A camera gimbal hangs from a rubber-sprung plate under a drone. This part holds its topmost motor to that plate. Depths count down from the plate's underside, on the motor's axis.

- The plate is 2 mm thick, with four holes for M2.5 screws on a 22 mm circle.
- The motor's fixed face lies at 10 mm, with matching M2.5 threads. Its fixed body is 35 mm across and 6.5 mm high; below it turns the rotor, 34 mm across.
- A slip ring of 12.5 mm diameter stands on that face and reaches up through the plate. It must not turn.
- A six-way plug, 2.8 × 7 mm, sits in the face 11.5 mm off the axis, midway between two of the threads. Its lead goes up through the plate.
- The turning arm's rim, 43 mm across, comes up to 21 mm.
- A fixed sheet with a 50 mm hole surrounds the part at 14 to 15.5 mm; the plate swings on its dampers.

It carries 0.8 kg and 0.12 N m, in light rain. 200 a year.

The motor has to run true to the rim below it, and every main surface is round about one axis. So the part is turned from 6061-T6 bar, which puts bore and faces in line, and is then drilled and anodised.

A 35.1 mm bore centres the motor against a solid 10 mm floor. Four long screws pass plate and floor into the motor, so one set of screws holds all three. The loads are small for them: 8 N of weight and 0.12 N m.

Through the floor go a 12.6 mm hole for the slip ring and an 8 mm hole that passes the plug. A radial M3 hole takes a set screw that stops the slip ring from turning.

The skirt is 43 mm across, to match the arm's rim, and ends 0.5 mm above it. That narrow gap keeps most water out without rubbing. In the 50 mm hole it leaves 3.5 mm for the swing. Above the skirt the body steps down to 34 mm.

CAD program (build123d, mm):

```python
"""Pan mount. Its z counts up from the skirt's lower edge, 20.5 mm below the plate's underside.
The _Z constants, except SET_SCREW_Z, are heights above the ground under the drone."""

import math
from build123d import *

CLEAR = {2: 2.4, 2.5: 2.9, 3: 3.4, 4: 4.5}  # clearance holes, by thread
ARM_Z = 375  # axis of the drone's arms, where they plug in
RIM_R = 44  # from there down to the drone's belly
BELLY_Z = ARM_Z - RIM_R
BRACKET_SIZE = (36, 34, 19)
BOX_T = 1
BOX_H = 45
BOX_TOP_Z = BELLY_Z - BRACKET_SIZE[2] - BOX_T
BOX_FLOOR_Z = BOX_TOP_Z - BOX_H - BOX_T
DAMPER_H = 14
DAMPER_PLATE_Z = BOX_FLOOR_Z + DAMPER_H
GM_D = 35
GM_H = 20
GM_BOLTS_R = 11
GM_PLUG_R = 11.5
LEAD_HOLE = 8
NECK_OD = 43
PAN_FACE_Z = 249
PAN_SKIRT = 9
PAN_MOUNT_Z = PAN_FACE_Z + PAN_SKIRT + 0.5
PAN_MOUNT_H = DAMPER_PLATE_Z - PAN_MOUNT_Z
SLIP_RING_D = 12.5
SET_SCREW_Z = 16.5
SET_SCREW_L = 10
PAN_MOUNT_STEP, PAN_MOUNT_TOP_D = 13, 34
PAN_MOUNT_OUT = [(NECK_OD - 0.6, 0), (NECK_OD, 0.3), (NECK_OD, PAN_MOUNT_STEP), (PAN_MOUNT_TOP_D, PAN_MOUNT_STEP), (PAN_MOUNT_TOP_D, PAN_MOUNT_H - 0.3), (PAN_MOUNT_TOP_D - 0.6, PAN_MOUNT_H)]
PAN_MOUNT_IN = [(GM_D + 1.1, 0), (GM_D + 0.1, 0.5), (GM_D + 0.1, PAN_FACE_Z + GM_H - PAN_MOUNT_Z), (SLIP_RING_D + 0.1, PAN_FACE_Z + GM_H - PAN_MOUNT_Z), (SLIP_RING_D + 0.1, PAN_MOUNT_H)]


def circle_of(radius, count=4, start=45):
    return [(radius * math.cos(a := math.radians(start + 360 * k / count)), radius * math.sin(a)) for k in range(count)]


def around(angles, radius, z):
    """Frames on a cylinder about Z, each with its z pointing outward."""
    return [Rot(0, 0, a) * Pos(radius, 0, z) * Rot(0, 90, 0) for a in angles]


def half_section(outside, inside=None):
    """What is revolved about Z to give a turned piece."""
    inside = inside or [(0, outside[0][1]), (0, outside[-1][1])]
    with BuildSketch(Plane.XZ) as section:
        Polygon(*[(d / 2, z) for d, z in outside + inside[::-1]], align=None)
    return section.sketch


SET_SCREW_AT, = around([180], SLIP_RING_D / 2 + SET_SCREW_L, SET_SCREW_Z)
GM_BOLTS = circle_of(GM_BOLTS_R)

with BuildPart() as mount:
    revolve(half_section(PAN_MOUNT_OUT, PAN_MOUNT_IN), Axis.Z)
    with Locations((0, 0, PAN_MOUNT_H)):
        with Locations(*GM_BOLTS):
            Hole(CLEAR[2.5] / 2)
        with Locations((GM_PLUG_R, 0)):
            Hole(LEAD_HOLE / 2)
    with Locations(SET_SCREW_AT):
        Cylinder(1.5, 2 * SET_SCREW_L + 2, mode=Mode.SUBTRACT)

result = mount.part
```
